At the foot of a robot's lift, a small belt stage turns a wide belt pulley. This shaft joins the two pulleys.

Positions are along the axis, from the middle of the wide pulley.

- Wide pulley: bore 12 mm, hub from −31 to +31, keyway for a 4 × 4 × 40 mm parallel key.
- Two ball bearings, 12 × 24 × 6 mm, at −37 to −31 and +31 to +37. Behind each, its block has a 20 mm hole that ends at ±40.
- Stage pulley: bore 12 mm, from +37 to +55.5, held by an M3 set screw at +53.
- The shaft goes in from the negative end and must locate the row of parts there.
- Peak torque is 1.65 N m, reversing all day in a dry room.
- Yearly need: 150.

Every bore is 12 mm, so the shaft is one plain 12 mm diameter from −37 to +55, turned from 303 stainless. That steel cuts freely and needs no coat that would alter the bearing fits.

A head 15 mm across and 2 mm thick stops against the first bearing's inner ring. It turns freely in the block's 20 mm hole and ends 1 mm inside the block.

The keyway is 4 mm wide, 2.5 mm deep and 40 mm long, centred under the wide pulley. At 1.65 N m the key pushes with 1.65 / 0.006 = 275 N, about 3.5 N/mm² on the shaft's side of the slot. Torsion in the full round is about 5 N/mm²; keyway and flat raise this, but the margin stays large.

A flat 1 mm deep runs from +40 to the end and gives the set screw its seat. It lies on the keyway's side, so both are milled in one clamping.

The part in build123d (millimetres):

```python
"""Drive shaft."""

from math import acos, atan2, cos, degrees, hypot, radians, sin
from build123d import *

LEAD_IN = 0.5
B6901 = (12, 24, 6, 15.8)
STAGE_Y = 47
BLOCK_Y = (30, 40)
KEY = (4, 40)


def polar(r, angle, centre=(0, 0)):
    return centre[0] + r * cos(radians(angle)), centre[1] + r * sin(radians(angle))


def oblong(w, h, at=(0, 0), r=0):
    with BuildSketch() as sketch, Locations(at):
        RectangleRounded(w, h, r) if r else Rectangle(w, h)
    return sketch.sketch


def span(x0, x1, y0, y1, r=0):
    return oblong(abs(x1 - x0), abs(y1 - y0), ((x0 + x1) / 2, (y0 + y1) / 2), r)


def hull(*circles):
    """The band round circles (x, y, r), given anticlockwise; one with a negative r presses it in."""
    pairs = list(zip(circles, circles[1:] + circles[:1]))
    leaves = [degrees(atan2(b[1] - a[1], b[0] - a[0]) - acos((a[2] - b[2]) / hypot(b[0] - a[0], b[1] - a[1]))) for a, b in pairs]
    edges = []
    for k, (a, b) in enumerate(pairs):
        wrap = (leaves[k] - leaves[k - 1]) % 360 - 360 * (a[2] < 0)
        edges.append(Edge.make_three_point_arc(*(polar(a[2], leaves[k - 1] + wrap * t, a) for t in (0, 0.5, 1))))
        edges.append(Edge.make_line(polar(a[2], leaves[k], a), polar(b[2], leaves[k], b)))
    return Sketch([Face(Wire(edges))])


def slot(a, b, w):
    return hull((*a, w / 2), (*b, w / 2))


def pad(shape, z0, z1, on=Plane.XY, mode=Mode.ADD):
    extrude(on.offset(min(z0, z1)) * shape, amount=abs(z1 - z0), dir=on.z_dir, mode=mode)


def pocket(shape, z0, z1, on=Plane.XY):
    pad(shape, z0, z1, on, Mode.SUBTRACT)


def half_section(*corners):
    """Corners (diameter, z) or (diameter, z, chamfer), as a face beside the z axis."""
    points, places = [], [Vector(c[0] / 2, 0, c[1]) for c in corners]
    for k, corner in enumerate(corners):
        here, beside = places[k], (places[k - 1], places[(k + 1) % len(places)])
        points += [here + (other - here).normalized() * corner[2] for other in beside] if len(corner) > 2 else [here]
    return Face(Wire.make_polygon(points))


def turned(*corners, mode=Mode.ADD):
    revolve(half_section(*corners), Axis.Z, mode=mode)


FRONT = Plane.YZ  # sketches in y, z; heights along x

head, end, d = -BLOCK_Y[0] - 7, STAGE_Y + 8, B6901[0]
with BuildPart() as shaft:
    turned((0, head - 2), (15, head - 2, 0.3), (15, head), (d, head), (d, end, LEAD_IN), (0, end))
    pocket(slot((0, (KEY[0] - KEY[1]) / 2), (0, (KEY[1] - KEY[0]) / 2), KEY[0]), d / 2 - 2.5, d / 2, FRONT)  # DIN 6885
    pocket(span(-d, d, BLOCK_Y[1], end + 1), d / 2 - 1, d / 2, FRONT)

result = shaft.part
```
